Design the front cover of a humanoid robot's thigh. Dimensions run from the knee axis, in the leg's middle plane. The thigh's frame is two upright plates whose outer faces lie 51.5 mm to each side. Each has M3 threads 82 mm in front and 270 above, 65 in front and 180 above, and 25 in front and 64 above. The hip axis is 48 mm in front and 375 above. Between the plates a warm actuator, 66 mm across, reaches about 118 mm forward. The knee folds by 135°, and the calf then comes in from behind. On the straight leg the shin guard's upper edge lies about 45 mm above the knee axis in front, and from 111 in front it slants down to 47 in front and 21 below. A separate cover closes the back from 213 to 346 above; it begins 38 behind the knee axis. The hip lifts the thigh by 105°, toward an upright drive 99 mm across whose axis passes 14 behind the hip's. The cover should look finished, in yellow, and come off with a hex key. 200 a year are needed.

The calf needs the back, so the cover is a channel open to the rear, 448 mm high and about 133 wide. At 200 a year a part this long suits moulding in an aluminium tool. I choose PC-ABS with a 2.4 mm wall, painted.

The tool opens fore and aft, and the flanks widen toward the rear by 0.7° for release. At the screws the flanks stand 7 to 11 mm off the frame's plates. Bosses reaching inward from them would lock the part in the tool, so the six fixings are ribs that run back from the closed front, along the pull, and lie on the plates. A web ties each to its flank. Slides form the screw holes and their wells from the side. With their draft the ribs are 2 to 3.1 mm thick where they meet the front, and the webs grow from 1.3 to as much as 2.8 along the flanks; a 2.4 mm wall takes only about 1.4 without sinking. Thinner ribs are no way out, as the lowest run some 85 mm and gain about 1.6 from their draft alone. So front and flanks leave the tool with sink marks. I have these filled with a two-part filler that suits PC-ABS, a day after moulding, and sanded flat before painting; any that still show in the primer are filled again. This is handwork on every cover, which 200 a year can bear.

Seven slanted slots near the top let warm air out. A shallow sunk panel and a seam break up the front. The panel's edges are about 1.2 mm deep and would scrape along the tool if they were square to the front, so they lean by 1.1°, outside and inside. The front wall clears the actuator by about 4 mm at the panel, and by about 2.3 at the actuator's upper end, where the two come closest as the knee folds.

CAD program (CadQuery, mm):

```python
"""Thigh cover. With vents, a seam and a sunk panel in front; open behind, where the calf comes in as the knee folds.
x = 0 is the leg's middle plane, the front looks along -y, and z runs up from the floor. The knee axis lies at y = 28, z = 510."""

import math
import cadquery as cq

SCREW_HOLE = 3.4
LEG_PIVOT = ((17, 30, 9), 8, 41)
LIP = 1.5
THIGH_COVER_SCREWS = [(-54, 780), (-37, 690), (3, 574)]


def rounded_loop(corners):
    """A closed wire through corners (point, radius)."""
    spans = []
    for (before, _), (here, radius), (after, _) in zip([corners[-1], *corners], corners, [*corners[1:], corners[0]]):
        if not radius:
            spans.append((here,))
            continue
        back, ahead = (before - here).normalized(), (after - here).normalized()
        half = back.getAngle(ahead) / 2
        reach = radius / math.tan(half)
        middle = here + (back + ahead).normalized() * (radius / math.sin(half) - radius)
        spans.append((here + back * reach, middle, here + ahead * reach))
    edges = []
    for span, following in zip(spans, spans[1:] + spans[:1]):
        if len(span) > 1:
            edges.append(cq.Edge.makeThreePointArc(*span))
        if (span[-1] - following[0]).Length > 1e-5:
            edges.append(cq.Edge.makeLine(span[-1], following[0]))
    return cq.Wire.assembleEdges(edges)


def both_sides(half):
    """A symmetric outline's corners from those of its right half."""
    return [*half, *((-u, v) for u, v in reversed(half))]


def oblong(u0, u1, v0, v1):
    return [(u0, v0), (u1, v0), (u1, v1), (u0, v1)]


WALL, DRAFT, TAPER = 2.4, 0.02, 0.012  # DRAFT: of the slots and the panel in front; TAPER: of the flanks, which widen toward the rear
THIGH = [(466, 58, -78, 66, 22, 20, 6, 6), (562, 60, -95, 72, 25, 20, 6, 6), (576, 61, -98, 74, 25, 22, 6, 6), (712, 66, -97, 84, 25, 22, 8, 8), (722, 66, -96.5, 106, 25, 22, 12, 18),
         (782, 65.1, -93.4, 118, 24, 21, 13, 22), (790, 65, -93, 118, 24, 21, 13, 22), (835, 62, -76, 106, 17, 16, 13, 20), (872, 60.5, -60, 80, 10, 12, 12, 12), (925, 59.5, -40, 70, 6, 8, 3, 3)]
THIGH_BACK = 66
SEAM_DEPTH = 0.9
VENTS, VENT_PITCH, VENT = 7, 5.5, (2.6, 9, 4)  # a row of slanted slots: wide, high, lean
THIGH_VENT_Z = 818
THIGH_SEAM = 735
THIGH_EDGE = [(40, 470), (-18, 494, 4), (-82, 559.6, 24), (-110, 561.2), (-110, 829.5), (-54, 832.5, 4), (-21, 918, 5), (-14, 918.5),
              (-6, 918, 10), (30, 896, 80), (THIGH_BACK, 856), (THIGH_BACK, 712), (THIGH_BACK - 2, 570), (58, 520, 60), (45, 470.4, 4)]


def facets(row):
    """A row's corners."""
    _, w, front, back, fx, fy, bx, by = row
    return both_sides([(w - fx, front), (w, front + fy), (w, back - by), (w - bx, back)])


def hull(rows, wall=0.0, radius=8, taper=0):
    """A faceted body with rounded edges. With wall: the room inside it, which runs past its open ends. taper: how it widens along y."""
    loops = [[cq.Vector(x + math.copysign(1, x) * taper * y, y, 0) for x, y in facets(row)] for row in rows]
    wires = []
    for k, (row, loop) in enumerate(zip(rows, loops)):
        count, lift = len(loop), 0
        if wall:
            normals = [(loop[(i + 1) % count] - loop[i]).normalized().cross(cq.Vector(0, 0, 1)) for i in range(count)]
            near = [j for j in (k - 1, k + 1) if 0 <= j < len(rows)]
            slopes = [[(loops[j][i] + loops[j][(i + 1) % count] - loop[i] - loop[(i + 1) % count]).dot(normals[i]) / 2 / (rows[j][0] - row[0]) for j in near]
                      for i in range(count)]
            if len(near) == 2:
                lift = max((wall * (math.hypot(1, a) - math.hypot(1, b)) / (a - b) if abs(a - b) > 0.15 else 0 for a, b in slopes), key=abs)
            else:
                lift = 0.5 if k else -0.5
            shifts = [sum(s * lift - wall * math.hypot(1, s) for s in pair) / len(pair) for pair in slopes]
            moved = []
            for i, p in enumerate(loop):
                m, n = normals[i - 1], normals[i]
                turn = m.cross(n).z
                moved.append(p + cq.Vector((shifts[i - 1] * n.y - shifts[i] * m.y) / turn, (shifts[i] * m.x - shifts[i - 1] * n.x) / turn, 0))
            loop = moved
        corners = []
        for i, p in enumerate(loop):
            back, ahead = loop[i - 1] - p, loop[(i + 1) % count] - p
            fits = 0.45 * min(back.Length, ahead.Length) * math.tan(back.getAngle(ahead) / 2)
            corners.append((cq.Vector(p.x, p.y, row[0] + lift), min(fits, radius - wall)))
        wires.append(rounded_loop(corners))
    return cq.Workplane(obj=cq.Solid.makeLoft(wires, True))


COVER_GRIP = 1.6


def tabs(points, flank, thick=COVER_GRIP, web=0):
    """Ribs that reach from a moulding's closed end to its screws on the frame's flanks. A web ties each to the cover's flank."""
    def section(s, y, z, grow, tall):
        inner, outer = flank - grow, flank + thick + grow
        tie_rib = [(outer, 4.4 - grow), (outer + web, 4.4 - grow), (outer + web, 5.8 + grow), (outer, 5.8 + grow)]
        corners = [(inner, -tall), (outer, -tall), *tie_rib, (outer, tall), (inner, tall)]
        return cq.Wire.makePolygon([cq.Vector(s * u, y, z + v) for u, v in corners], close=True)
    return cq.Workplane().newObject([
        cq.Solid.makeLoft([section(s, y - far, z, grow, tall) for far, grow, tall in ((-4, -0.07, 7), (106, 0.94, 11))], True)
        for s in (1, -1) for y, z in points])


def side_pins(points, flank):
    """The wells and holes of those screws, which slides form."""
    pins = []
    for s in (1, -1):
        way = cq.Vector(s, 0, 0)
        for y, z in points:
            pins.append(cq.Solid.makeCylinder(SCREW_HOLE / 2, COVER_GRIP, cq.Vector(s * flank, y, z), way))
            pins.append(cq.Solid.makeCone(3.1, 4.3, 100, cq.Vector(s * (flank + COVER_GRIP), y, z), way))
    return cq.Workplane().newObject(pins)


def front_slot(corners, y0, y1):
    """A slot in a cover's front, with draft. corners: its outline for a given growth."""
    wires = [rounded_loop([(cq.Vector(u, y, v), radius[0] if radius else 0) for u, v, *radius in corners(DRAFT * (y1 - y))]) for y in (y0, y1)]
    return cq.Workplane(obj=cq.Solid.makeLoft(wires, True))


def vent_row(z, y0, y1):
    w, h, lean = (size / 2 for size in VENT)
    slot = front_slot(lambda more: [(u * (w + more) - v * lean, z + v * (h + more), 0.6) for u, v in ((-1, -1), (1, -1), (1, 1), (-1, 1))], y0, y1).val()
    return cq.Workplane().newObject([slot.moved(cq.Location(cq.Vector(VENT_PITCH * (k - VENTS // 2), 0, 0))) for k in range(VENTS)])


def keep(corners, reach=300):
    """What lies within a side view's outline, with corners (y, z) or (y, z, radius)."""
    wire = rounded_loop([(cq.Vector(-reach, y, z), radius[0] if radius else 0) for y, z, *radius in corners])
    return cq.Workplane(obj=cq.Solid.extrudeLinear(wire, [], cq.Vector(2 * reach, 0, 0)))


THIGH_FLANK = LEG_PIVOT[2] + LEG_PIVOT[0][2] + LIP


def thigh_body(wall=0.0):
    return hull(THIGH, wall, 7, taper=TAPER)


def thigh_panel(wall=0.0):
    """Its edges have draft, and its floor leans with the front."""
    edges = front_slot(lambda more: oblong(-31 - wall - more, 31 + wall + more, 586 - wall - more, 706 + wall + more), -110, wall - 95)
    floor = cq.Workplane("YZ").polyline([(-120, 574), (wall - 96.9, 574), (wall - 95.7, 718), (-120, 718)]).close().extrude(40, both=True)
    return edges.intersect(floor)


def thigh_seam():
    slot = front_slot(lambda more: oblong(-44 - more, 44 + more, THIGH_SEAM - 0.6 - more, THIGH_SEAM + 0.6 + more), -100, -88)
    return slot.cut(thigh_body(SEAM_DEPTH))


def thigh_face():
    """The cover's outside: what the mould's cavity leaves free."""
    return thigh_body().cut(thigh_panel()).cut(thigh_seam()).cut(vent_row(THIGH_VENT_Z, -90, -74))


# The ribs and webs leave sink marks outside, which are filled and sanded flat before painting
room = thigh_body(WALL).cut(thigh_panel(WALL)).cut(tabs(THIGH_COVER_SCREWS, THIGH_FLANK, web=14))
cover = (
    thigh_face()
    .cut(room)
    .intersect(keep(THIGH_EDGE))
    .cut(side_pins(THIGH_COVER_SCREWS, THIGH_FLANK))
)

result = cover
```
